Four legs carry a spraying drone of 25.4 kg and hold its tank between them. All four are one piece, and the yearly need is 12,000.

Each leg leans outward by 19.5°. Distances run up the leg from the skid's axis. The skid's clamp takes an 18 mm leg, which begins at 10 mm. At 192 mm a tank rail with an 18.1 mm bore slides on, and an M4 bolt crosses it. At the top a socket, also 18.1 mm, reaches from 361 mm to its seat at 407.4 mm, with an M4 cross bolt at 379.4 mm. Both bolts lie in the plane of the lean. On the front legs a crossbar clamps on at 59 mm. Cable ties hold leads or a hose to every leg, at 120 and 268 mm on the front legs and at 316 mm on the rear ones.

The worst case is a 3 g landing on one skid, which puts 478 N upward on the front one of its two legs. Crews should be able to replace a bent leg at the field.

The landing load has a part across the leg of 478 × sin 19.5° = 160 N. At the socket's mouth, 361 mm up, it bends the leg with 57.8 N m.

A sawn tube, 18 by 1.5 mm, has a section modulus of 296 mm³ and sees 195 MPa there, plus 6 MPa of compression. 6061-T6 yields at about 240.

The rail's bolt goes through the most strained sides of the tube, so I check that place as well. The 4.2 mm holes leave about 201 mm³, and 30.7 N m gives 153 MPa, less than at the socket. At the socket's bolt, 18 mm inside, an estimated 39 N m gives 194 MPa.

The tube is 397.4 mm long, straight and plain, with only the two cross holes. The clamps at the bottom grip it by friction and need none. A crew takes out the batteries, cuts the leg's cable ties, pulls two bolts and takes off the clamps and the whole skid, its clamp on the other leg included, as it lies across the leg's way down. An overloaded leg bends first at the socket's mouth, and that bend won't pass the rail's 18.1 mm bore. So the crew moves the leads and hose aside, saws the leg through between the tank's top and the bend, files off the burr and draws both pieces out downward. Then it slides in a new leg and ties the leads and hose to it again.

CAD program (CadQuery, mm):

```python
"""Leg."""

import math
import cadquery as cq

ARM_Z = 433  # the arms' axes above the floor
PLATE_T = 2.5
PLATE_GAP = 40
SKID_Z = 17
LEG_D = 18
LEG_WALL = 1.5
LEG_LEAN = 19.5
LEG_FOOT, LEG_SEAT = 10, 10  # the tube's ends, from the skid's axis and from the hub plate
LEG_BOLT_Z = -38
RAIL_Z = 198


def cos(angle):
    return math.cos(math.radians(angle))


PLATE_TOP = PLATE_GAP / 2 + PLATE_T


def up_leg(z):
    """Along a leg from the skid's axis to that height."""
    return (z - SKID_Z) / cos(LEG_LEAN)


LEG_TOP = up_leg(ARM_Z - PLATE_TOP)
LEG_HOLES = [(0, z) for z in (up_leg(RAIL_Z), LEG_TOP + LEG_BOLT_Z)]
d = LEG_D
wall = LEG_WALL
z0 = LEG_FOOT
z1 = LEG_TOP - LEG_SEAT

holes = cq.Workplane("YZ").pushPoints(LEG_HOLES).circle(4.2 / 2).extrude(LEG_D / 2 + 2, both=True)

length = (
    cq.Workplane("XY", origin=(0, 0, z0))
    .circle(d / 2)
    .circle(d / 2 - wall)
    .extrude(z1 - z0)
    .cut(holes)
)

result = length
```
